- Long side member of a dining table's frame. It carries the sliding top and ties two legs together.
- Datum: mid-length, inner face, and the upper edge, where a 16 mm wide glide strip is stuck.
- Ends: upright leg faces 1,915 mm apart, each pressed on with 3.5 kN.
- Corner blocks lie on the inner face near each end. Their 5 mm wood screws come 917.5 from the middle, 16 and 69 below the upper edge, and reach 18 into this piece. Their 10 mm dowels come 927.5 from the middle, 32 and 53 down, and reach 14 in.
- Three cross rails meet the inner face at 0 and ±610. Each has two 10 mm dowels, 20 either side of its centre, 64.5 down and 14 in.
- Hide the slide gear, which reaches 82 down. Knees need the space below 110.
- Load: 900 N downward at mid-span.
- Indoors, in full view; 1,000 a year.

This piece is seen, bends under a kneeling person and is squeezed at its ends, so I make it a solid oak board, 1,915 x 85 x 22, with the grain lengthwise. A depth of 85 covers the slide gear by 3 mm and stays well clear of knees.

With 900 N at mid-span the moment beside the middle dowel hole is 450 x 0.9375 = 422 N·m. With that hole taken out of the section, the stress is about 18 MPa, low for sound oak.

All holes are blind and bored from the inner face, so the outside stays clean. Dowel holes are 15 deep, which gives the dowels 1 mm for glue and leaves 7 mm of wood. Screw pilots are 3.5 mm and 18 deep, leaving 4.

The long edges are rounded to 2 mm. That still leaves an 18 mm flat for the 16 mm strip. The board is planed, sawn square at the ends and bored in a jig.

The part in FreeCAD (millimetres):

```python
"""Long apron. The origin is at mid-length, on the inner face and the lower edge, 85 below the brief's datum; z points up."""

import FreeCAD as App
import Part
from FreeCAD import Vector

HEIGHT = 760
TOP_T = 30
UNDERSIDE = HEIGHT - TOP_T
LONG_APRON, APRON_H, APRON_R = 1915, 85, 2
APRON_T = 22
GLIDE_T = 1.5
RAIL_X = (610, 0, -610)
RAIL_T = 35
RAIL_PITCH = 40
DOWEL_D = 10
DOWEL_IN_APRON = 14
APRON_Z = UNDERSIDE - GLIDE_T - APRON_H
HEAD_FLAT = 26  # from an apron's end to the corner, where the inner faces of two aprons would meet
BLOCK_SCREW = 66
BLOCK_DOWEL = 56
SCREW_Z = (16, 69)
DOWEL_Z = (32, 53)
GUIDE_H = 36
GUIDE_DROP = 11
SHIM_T = 1.5  # nominal packing between the slide's guide and a cross rail
GUIDE_Z = UNDERSIDE - GUIDE_DROP
RAIL_Z = GUIDE_Z - GUIDE_H - SHIM_T - RAIL_T / 2
PILOT = {4: 2.8, 5: 3.5}
APRON_PILOT_DEPTH = 18
APRON_DOWELS = [(x + k * RAIL_PITCH / 2, RAIL_Z - APRON_Z) for x in RAIL_X for k in (-1, 1)]


def apron_ends(length, distance, heights):
    """Places on an apron's inner face, so far from each corner."""
    return [(side * (length / 2 + HEAD_FLAT - distance), z) for side in (-1, 1) for z in heights]


def holes(places, diameter, depth):
    """Drillings into an apron from its inner face."""
    return [Part.makeCylinder(diameter / 2, depth, Vector(x, 0, z), Vector(0, 1, 0)) for x, z in places]


length = LONG_APRON
dowels = APRON_DOWELS

board = Part.makeBox(length, APRON_T, APRON_H, Vector(-length / 2, 0, 0))
long_edges = [e for e in board.Edges if abs(e.tangentAt(e.FirstParameter).x) > 0.99]
board = board.makeFillet(APRON_R, long_edges)
board = board.cut(
    holes(apron_ends(length, BLOCK_SCREW, SCREW_Z), PILOT[5], APRON_PILOT_DEPTH)
    + holes([*apron_ends(length, BLOCK_DOWEL, DOWEL_Z), *dowels], DOWEL_D, DOWEL_IN_APRON + 1)
)

result = board
Part.show(result)
```
